This bracket sits on a drone's leg and holds one corner of the spray tank and one corner of the battery tray; 200 a year are needed. Take as datum the point on the leg's axis level with the tank's mounts. The leg is a 20 mm tube whose top leans inboard by 22 degrees. The tank's mounting face is 63.2 mm inboard, with M5 threads 21 mm fore and aft. The tank's top is 43 mm up. The tray's upper face is 48.5 mm up, and its M4 screw comes from below at 95.2 mm inboard. The tank must slide out rearwards while the tray stays. At 3 g the tank loads the bracket with 90 N and the tray with 32 N. An 8 mm hose passing fore and aft below the mounts also needs holding. Liquid fertiliser may drip on it.

One piece has to meet a leaning tube, an upright face and a level tray. Printing in PA12 gives those angles without set-ups, and nylon stands the drips.

A slit collar, 32 mm long with 4 mm walls, grips the leg by one M3 bolt, so its height can be set at assembly. A web leads to a pad, 60 x 30 x 4 mm, for the tank's two screws. Together, 90 N at 63 mm and 32 N at 95 mm put 8.7 N m on the leg. The web's 12 x 21 mm core alone would see 10 MPa, where PA12 breaks at about 48.

From the pad a 6 mm thick arm reaches over the tank's shoulder, 5.5 mm above its top. It ends in an 11 mm boss with a hole for a heat-set M4 insert. At the pad the tray's 32 N, 32 mm out, is 1 N m on a section about 18 mm deep: 3 MPa. Tank and tray therefore come off separately.

An eye under the pad guides the hose. Its bore is 9 mm: printed holes tend to come out tighter than drawn, so in a bore of 8 mm, the hose's own size, the hose would jam. The 13 mm eye keeps a 2 mm wall.

The part in build123d (millimetres):

```python
"""Tank clamp."""

import math
from build123d import *

CLEAR = {3: 3.4, 4: 4.5, 5: 5.5}
SKID_X = 420
SKID_Z = 16
LEG_Y = 76
LEAN = 22
UPPER_D = 20
EARS_W = 14
TANK_ROWS = ((631, 104, -200, 296, 25, 112, 42), (575, 104, -208, 186, 25, 106, 42), (455, 16, -104, -62, 6, -68, 10))
TANK_EDGE_R = 14
TANK_TOP, TANK_SIDE = TANK_ROWS[0][0] + TANK_EDGE_R, TANK_ROWS[0][1] + TANK_EDGE_R
INSERT_FLANGE = 2
MOUNT_Z = 602
MOUNT_SCREW_Y = 21
MOUNT_PAD_T = 4
HOSE_D = 8
TRAY_SCREW = (88, LEG_Y)
TRAY_T = 1.5
TRAY_Z = TANK_TOP + 4
TRAY_ARM_T, TRAY_ARM_H, TRAY_BOSS = 6, 20, (11, 12)  # the tank clamp's arm that the tray hangs from
CUT = Mode.SUBTRACT
UP = (0, 0, 1)


def at(point, axis=UP, x_dir=None):
    return Location(Plane(origin=point, z_dir=axis, x_dir=x_dir))


def leg_x(z):
    return SKID_X - (z - SKID_Z) * math.tan(math.radians(LEAN))


def boss(d, start, end, mode=Mode.ADD):
    start, end = Vector(start), Vector(end)
    with Locations(at((start + end) / 2, end - start)):
        Cylinder(d / 2, (end - start).length, mode=mode)


def bore(d, start, end):
    boss(d, start, end, CUT)


def posts(d, points, z0, z1, mode=Mode.ADD):
    with Locations(*[(x, y, (z0 + z1) / 2) for x, y in points]):
        Cylinder(d / 2, abs(z1 - z0), mode=mode)


def holes(d, points, z0, z1):
    posts(d, points, z0, z1, CUT)


def block(xs, ys, zs, mode=Mode.ADD):
    with Locations((sum(xs) / 2, sum(ys) / 2, sum(zs) / 2)):
        Box(abs(xs[1] - xs[0]), abs(ys[1] - ys[0]), abs(zs[1] - zs[0]), mode=mode)


def tube(d, wall, z0, z1):
    posts(d, [(0, 0)], z0, z1)
    holes(d - 2 * wall, [(0, 0)], z0, z1)


def pinch_collar(d, height, place):
    """A slit collar round the z of place, with ears at +x that an M3 bolt draws shut."""
    with Locations(place):
        Cylinder(d / 2 + 4, height)
        block((0, d / 2 + 13), (-EARS_W / 2, EARS_W / 2), (-6, 6))
        Cylinder(d / 2, height + 30, mode=CUT)
        block((0, d / 2 + 14), (-0.75, 0.75), (-height, height), CUT)
        bore(CLEAR[3], (d / 2 + 8, -8, 0), (d / 2 + 8, 8, 0))


CLAMP_PAD_X = TANK_SIDE + INSERT_FLANGE - leg_x(MOUNT_Z)
HOSE_EYE = Vector(CLAMP_PAD_X + 7, 0, -30)

pad, tip, under = CLAMP_PAD_X, TRAY_SCREW[0] - leg_x(MOUNT_Z), TRAY_Z + TRAY_T - MOUNT_Z
with BuildPart() as clamp:
    with BuildSketch(Plane.XZ) as arm:  # reaches over the tank's shoulder and carries the battery tray, so that the tank can come off
        Polygon((pad, 0), (-UPPER_D / 2, 0), (pad + TRAY_ARM_T, under + TRAY_ARM_H), (tip, under + TRAY_BOSS[1] - 2), (tip, under), (pad, under), align=None)
        fillet(arm.vertices().sort_by_distance((pad, under, 0))[:2], 8)
    extrude(amount=TRAY_ARM_T / 2, both=True)
    posts(TRAY_BOSS[0], [(tip, 0)], under, under + TRAY_BOSS[1])
    holes(5, [(tip, 0)], under, under + 10)
    with BuildSketch(Plane.YZ.offset(pad)):
        RectangleRounded(2 * MOUNT_SCREW_Y + 18, 30, 8)
    extrude(amount=MOUNT_PAD_T)
    block((pad, 0), (-6, 6), (-12, 9))
    block((pad, pad + 10), (-4, 4), (HOSE_EYE.Z, 0))
    with Locations(at(HOSE_EYE, (0, 1, 0))):  # an eye for the front nozzle's hose, bored 1 mm over it
        tube(HOSE_D + 5, 2, -5, 5)
    pinch_collar(UPPER_D, 32, Rot(0, -LEAN, 0))
    for y in (-MOUNT_SCREW_Y, MOUNT_SCREW_Y):
        bore(CLEAR[5], (pad, y, 0), (pad + MOUNT_PAD_T, y, 0))

result = clamp.part
```
